Four support pads carry the pallet half of a robot coupling away from its centre. Please design the pad.

Each sits in a 16 mm round seat in an aluminium housing. The seat's floor is 4 mm behind the joint plane, and the housing's own face 0.5 mm behind it. The pallet half, hard-anodised aluminium, lands flat on the pad at the joint plane. All four must be level with a ground ring beside them, so they will be set on a surface plate.

A heavy pallet levers on the lower two with 13.7 kN each. Purge air at 2 bar enters through a 2 mm hole in the seat's floor, 5.2 mm off the pad's centre, and has to keep the contact face free of chips and coolant. Yearly need: 2,000.

The pad is a disc turned from 420 stainless, hardened against chips and ground on its rim and both faces to 4 mm, since its height sets the level.

Its diameter is 15.97 mm. The 0.03 mm of play in the seat lets it settle on the surface plate while retaining compound cures; a press fit could hold it askew.

The air arrives off centre. A hollow in the back, 12 mm across and 0.8 mm deep, reaches 6 mm out and so covers nearly all of the feed hole. It leads to one 1 mm jet in the middle of the face, and the pad can be fitted at any angle.

The hollow leaves a ring of about 72 mm² on the floor. At 13.7 kN that is 190 MPa, which 7075 bears. The front stays flat but for the jet. The rim's edges have 0.3 mm chamfers.

The model, in CadQuery:

```python
"""Pad."""

import cadquery as cq

EDGE = 0.3  # chamfer of the rim's edges
JET_D = 1
PAD_D = 16
PAD_T = 4
PAD_HOLLOW_D = 12
PAD_HOLLOW = 0.8
PAD_PLAY = 0.03

result = (
    cq.Workplane("XY")
    .circle((PAD_D - PAD_PLAY) / 2)
    .extrude(PAD_T)
    .edges("%CIRCLE")
    .chamfer(EDGE)
    .faces(">Z")
    .workplane(origin=(0, 0, PAD_T))
    .cboreHole(JET_D, PAD_HOLLOW_D, PAD_HOLLOW)
)
```
